The fixed half of a drone's outrunner motor carries the winding and both bearings. All heights run up from its mounting face.

Interfaces:
- Four M3 x 6 screws come through a 2 mm floor, two on a 16 mm and two on a 19 mm circle, at right angles. Seen from above, the 16 mm pair lies 45° anticlockwise from the arm's line. The cup round the motor is 30.8 mm wide.
- Stator: bore 9.5 mm, core from 8.5 to 19.5 mm, coils 1.8 mm longer at each end. Its three wires leave toward the arm.
- Bearings 3 x 7 x 3 mm: the lower one starts at 0, the upper one ends at 20.5 mm, where the turning hub begins.
- The magnet ring starts at 6 mm and is 27.8 mm across.

Thrust is 7.7 N and torque 0.15 N m peak, at up to 9,000 rpm. The propeller turns 39 mm up. The winding's heat must get out, in outdoor air to 40 °C. We need 360,000 a year.

Aluminium carries the winding's heat down to the foot and holds the bearings in line when warm. At this volume the blank is die-cast in A380; the bearing seats, the bore between them, the post with its step and the foot's rim, all drawn without draft, are then turned, the holes tapped and the piece painted. Seats, post and threads are masked, as a coat of paint would fill the 0.012 mm left round each bearing.

The foot is 24 mm across and 4 mm thick, which matches the 4 mm of screw left above the floor. A notch 5.6 mm wide lets the wires out under the coils.

The post is 9.5 mm, as the stator asks, with a step at 8.5 mm on which the core sits. Round the upper bearing that leaves a wall of only 1.2 mm. The seats are therefore 7.024 mm, a slip fit for retaining compound, because a press fit would strain the thin wall and squeeze the bearing. A 5.6 mm bore between them leaves a 0.7 mm shoulder behind each outer ring. The bearings stand 17.5 mm apart, nearly the full height, to steady a propeller 20 mm above the upper one.

The part in build123d (millimetres):

```python
"""Motor base. The arm lies toward -X."""

import math
from build123d import *

CUT = Mode.SUBTRACT
DRAFT, LEAD_IN = 1, 0.3
MOTOR_SCREWS = [(d * math.cos(math.radians(a)) / 2, d * math.sin(math.radians(a)) / 2) for a, d in ((45, 16), (135, 19), (225, 16), (315, 19))]  # 16 x 19 cross
BASE_D, BASE_T, POST_D, POST_TOP, BEARING_Z = 24, 4, 9.5, 20.5, (0, 17.5)
BEARING_683 = (3, 7, 3)
STACK_Z = (8.5, 19.5)


def tan(degrees):
    return math.tan(math.radians(degrees))


def post(d, z0, z1, at=(0, 0), draft=DRAFT):
    """A round boss or pin, d across at z0, that narrows toward z1."""
    plane, high = Plane((*at, z0), x_dir=(1, 0, 0), z_dir=(0, 0, z1 - z0)), abs(z1 - z0)
    return Solid.make_cone(d / 2, d / 2 - high * tan(draft), high, plane) if draft else Solid.make_cylinder(d / 2, high, plane)


def turned(profile, angle=360, start=0):
    """A profile of (radius, z) or (radius, z, corner radius), revolved about Z."""
    with BuildPart() as part:
        with BuildSketch(Plane.XZ.rotated((0, 0, start))) as section:
            Polygon(*[p[:2] for p in profile], align=None)
            for r, z, corner in (p for p in profile if len(p) == 3):
                fillet(section.vertices().sort_by_distance((r, z, 0))[0], corner)
        revolve(axis=Axis.Z, revolution_arc=angle)
    return part.part


BEARING_STEP, SEAT_PLAY = 0.7, 0.024  # the shoulder behind an outer ring, and its seat's room for retaining compound (175 C grade, as on stators and magnet rings)
BASE_NOTCH = (7.2, 5.6, 180)


def bearing_housing(disc, thick, post_d, step_z, top, bearing, seats):
    """A motor's fixed half: a disc, a post for the stator, and a bearing seat at each end."""
    seat, shoulder_r = (bearing[1] + SEAT_PLAY) / 2, bearing[1] / 2 - BEARING_STEP
    return turned([(seat + LEAD_IN, 0), (disc / 2 - LEAD_IN, 0), (disc / 2, LEAD_IN), (disc / 2, thick), (post_d / 2 + 1, thick, 0.5), (post_d / 2 + 0.85, step_z), (post_d / 2, step_z), (post_d / 2, top - LEAD_IN), (post_d / 2 - LEAD_IN, top),
                   (seat + LEAD_IN, top), (seat, top - LEAD_IN), (seat, seats[1]), (shoulder_r, seats[1]), (shoulder_r, seats[0] + bearing[2]), (seat, seats[0] + bearing[2]), (seat, LEAD_IN)])


def lead_notch(room):
    """A round-ended notch through a motor's foot, from its inner radius out at an angle."""
    inner, wide, angle = room
    with BuildPart() as notch:
        with BuildSketch(Plane.XY.offset(5)):
            with PolarLocations(inner + 6, 1, angle):
                SlotOverall(12, wide)
        extrude(amount=-6, taper=1.5)
    return notch.part


with BuildPart() as base:
    add(bearing_housing(BASE_D, BASE_T, POST_D, STACK_Z[0], POST_TOP, BEARING_683, BEARING_Z))
    add([lead_notch(BASE_NOTCH), *(post(3, 0, BASE_T, at, 0) for at in MOTOR_SCREWS)], mode=CUT)

result = base.part
```
